The stand of a bench jar tumbler carries a tilting motor head on an M4 cross pin 50 mm above the bench; the head's fork has a 6.2 mm gap, cheeks of 7 mm radius and a tooth 5 mm thick, which spans 80° at 5 mm radius about the pin, lies straight above the pin when the jar is level, and must be stopped 19° jar-down and 48° jar-up. Measured from the pin, the head weighs 4.4 N at 37 mm ahead when full or 2.3 N at 36 mm behind without its jar, a hand may press 5 N down at 120 mm ahead, and the 54 mm jar's heel dips to 8.7 mm above the bench at 108 mm ahead. The fork grips with 280 N; ten stands a year go on dry benches up to 5° out of level, on stock rubber pads 8 mm across and 2 mm thick.

The 5 N press sets the plan: pads must lie under it, so two prongs hold pads 120 mm ahead. Their tips leave 58 mm between them, and the jar's heel stops over that gap, 3.7 mm above the prongs' tops, with room to sink between them if they bend under the press. A tail holds one 66 mm back for the head without its jar, and two pads beside the post carry the load there.

PETG printed foot down needs no tooling or supports. The pivot hole prints lying, so it is drilled to 4.2 mm.

The post is 6 mm thick to suit the fork and tapers from 26 to 13.5 mm. Sideways it is thin: with its edges rounded, its second moment is about 440 mm⁴ at the root. Ribs 3 mm thick and 21 mm across add about 2,100 mm⁴, and end 12 mm below the pin, clear of the cheeks.

The knuckle's notch spans 19 + 80 + 48 = 147°, so its ends are the stops. Its floor at 4.8 mm radius leaves 2.7 mm around the hole. The tail also has a small hole and a dimple.

CAD program (FreeCAD, mm):

```python
"""Stand. z = 0 is the foot's underside, which its pads hold 0.5 mm above the bench; the jar points toward -x."""

import math

import FreeCAD as App
import Part
from FreeCAD import Vector

pivot_height = 50
tilt_down, tilt_up = 19, 48  # the hinge's stops, from level
foot_t, foot_round = 4.5, 3
toe_r = 6
prong_x, prong_y, tail_x, crotch_x = -120, 35, 66, -20.5
foot_outside = [(-82, 38.7), (-45, 32.2), (-8, 21), (17, 12.4), (43, 7.5)]
foot_inside = [(-81, 25.9), (-54, 19.6), (-32, 12), (-23, 6)]
foot_hole_d, foot_hole_x, dimple_depth = 2.5, 17, 1.5
pad_d, pad_t, pad_recess, pad_play, waist_x, waist_y = 8, 2, 1.5, 0.6, -14, 16.5
post_root, post_top, post_t, post_round = 26, 13.5, 6, 2.5
rib_t, rib_span, rib_height, rib_round = 3, 21, 37.5, 1.2
root_blend = 2
knuckle_r = 7
seat_r, pivot_hole_d = 4.8, 4.2
bed_chamfer, lead_in, hole_chamfer = 0.4, 0.5, 0.3
lift = pad_t - pad_recess
pivot_z = pivot_height - lift
pads = [(prong_x, prong_y), (prong_x, -prong_y), (waist_x, waist_y), (waist_x, -waist_y), (tail_x, 0)]
tooth_arc = 80


def polar(r, angle):
    a = math.radians(angle)
    return Vector(r * math.cos(a), r * math.sin(a), 0)


def arc_band(inner, outer, arc):
    """A part of a ring, centred on +x."""
    a = arc / 2
    return Part.Face(Part.Wire([
        Part.Arc(polar(inner, -a), polar(inner, 0), polar(inner, a)).toShape(),
        Part.makeLine(polar(inner, a), polar(outer, a)),
        Part.Arc(polar(outer, a), polar(outer, 0), polar(outer, -a)).toShape(),
        Part.makeLine(polar(outer, -a), polar(inner, -a)),
    ]))


def spline(points, start, end):
    """A curve through the points, with its directions at the two ends."""
    curve = Part.BSplineCurve()
    curve.interpolate(Points=[Vector(x, y, 0) for x, y in points], InitialTangent=start, FinalTangent=end)
    return curve


def mirrored(edge):
    return edge.mirror(Vector(0, 0, 0), Vector(0, 1, 0)).Edges[0]


# Foot: two prongs and a tail
outside = spline([(prong_x, prong_y + toe_r), *foot_outside, (tail_x, toe_r)], Vector(1, 0, 0), Vector(1, 0, 0)).toShape()
inside = spline([(prong_x, prong_y - toe_r), *foot_inside, (crotch_x, 0)], Vector(1, 0, 0), Vector(0, -1, 0))
inside.join(mirrored(inside.toShape()).Curve)  # one smooth curve around the crotch
toe = Part.Arc(
    Vector(prong_x, prong_y + toe_r, 0), Vector(prong_x - toe_r, prong_y, 0), Vector(prong_x, prong_y - toe_r, 0)
).toShape()
tail = Part.Arc(Vector(tail_x, -toe_r, 0), Vector(tail_x + toe_r, 0, 0), Vector(tail_x, toe_r, 0)).toShape()
outline = Part.Wire([outside, toe, inside.toShape(), mirrored(toe), mirrored(outside), tail])
foot = Part.Face(outline).extrude(Vector(0, 0, foot_t))
foot = foot.makeFillet(foot_round, [e for e in foot.Edges if e.CenterOfMass.z > foot_t - 0.01])
foot = foot.makeChamfer(bed_chamfer, [e for e in foot.Edges if e.CenterOfMass.z < 0.01])

# Post
profile = Part.makePolygon([
    Vector(-post_root / 2, -post_t / 2, foot_t),
    Vector(post_root / 2, -post_t / 2, foot_t),
    Vector(post_top / 2, -post_t / 2, pivot_z),
    Vector(-post_top / 2, -post_t / 2, pivot_z),
    Vector(-post_root / 2, -post_t / 2, foot_t),
])
post = Part.Face(profile).extrude(Vector(0, post_t, 0))
post = post.makeFillet(post_round, [e for e in post.Edges if e.Length > post_root + 1])

# Knuckle, whose faces the fork grips. The fork's tooth runs in its notch, and the notch's ends are the tilt's stops
knuckle = Part.makeCylinder(knuckle_r, post_t, Vector(0, 0, -post_t / 2))
knuckle = knuckle.makeChamfer(lead_in, [e for e in knuckle.Edges if isinstance(e.Curve, Part.Circle)])
notch = arc_band(seat_r, knuckle_r + 1, tilt_down + tooth_arc + tilt_up)
notch.translate(Vector(0, 0, -post_t))
knuckle = knuckle.cut(notch.extrude(Vector(0, 0, 2 * post_t)))
knuckle = knuckle.makeChamfer(
    lead_in,
    [e for e in knuckle.Edges if isinstance(e.Curve, Part.Circle) and abs(e.Curve.Radius - seat_r) < 0.01],
)
knuckle.Placement = App.Placement(
    Vector(0, 0, pivot_z),
    App.Rotation(Vector(1, 0, 0), 90) * App.Rotation(Vector(0, 0, 1), 90 + (tilt_down - tilt_up) / 2),
)

# Side ribs
profile = Part.makePolygon([
    Vector(-rib_t / 2, -rib_span / 2, foot_t),
    Vector(-rib_t / 2, rib_span / 2, foot_t),
    Vector(-rib_t / 2, post_t / 2 - 0.2, rib_height),
    Vector(-rib_t / 2, 0.2 - post_t / 2, rib_height),
    Vector(-rib_t / 2, -rib_span / 2, foot_t),
])
ribs = Part.Face(profile).extrude(Vector(rib_t, 0, 0))
ribs = ribs.makeFillet(rib_round, [e for e in ribs.Edges if e.Length > rib_span + 1])

stand = foot.multiFuse([post, knuckle, ribs]).removeSplitter()
top = [f for f in stand.Faces if isinstance(f.Surface, Part.Plane) and abs(f.CenterOfMass.z - foot_t) < 0.1][0]
root = min(top.Wires, key=lambda w: w.Length)
stand = stand.makeFillet(root_blend, root.Edges)

stand = stand.cut(Part.makeCylinder(pivot_hole_d / 2, 2 * post_t, Vector(0, -post_t, pivot_z), Vector(0, 1, 0)))
stand = stand.makeChamfer(
    hole_chamfer,
    [e for e in stand.Edges if isinstance(e.Curve, Part.Circle)
     and abs(e.Curve.Radius - pivot_hole_d / 2) < 0.01 and abs(e.Curve.Center.z - pivot_z) < 0.01],
)
stand = stand.cut(Part.makeCylinder(foot_hole_d / 2, foot_t + 2, Vector(foot_hole_x, 0, -1)))
stand = stand.cut(Part.makeCylinder(foot_hole_d / 2, dimple_depth + 1, Vector(tail_x, 0, foot_t - dimple_depth)))

# Recesses for the pads: three at the tips, and two that carry the post
for x, y in pads:
    stand = stand.cut(Part.makeCone(pad_d / 2 + lead_in, (pad_d + pad_play) / 2, pad_recess, Vector(x, y, 0)))

result = stand
Part.show(result)
```
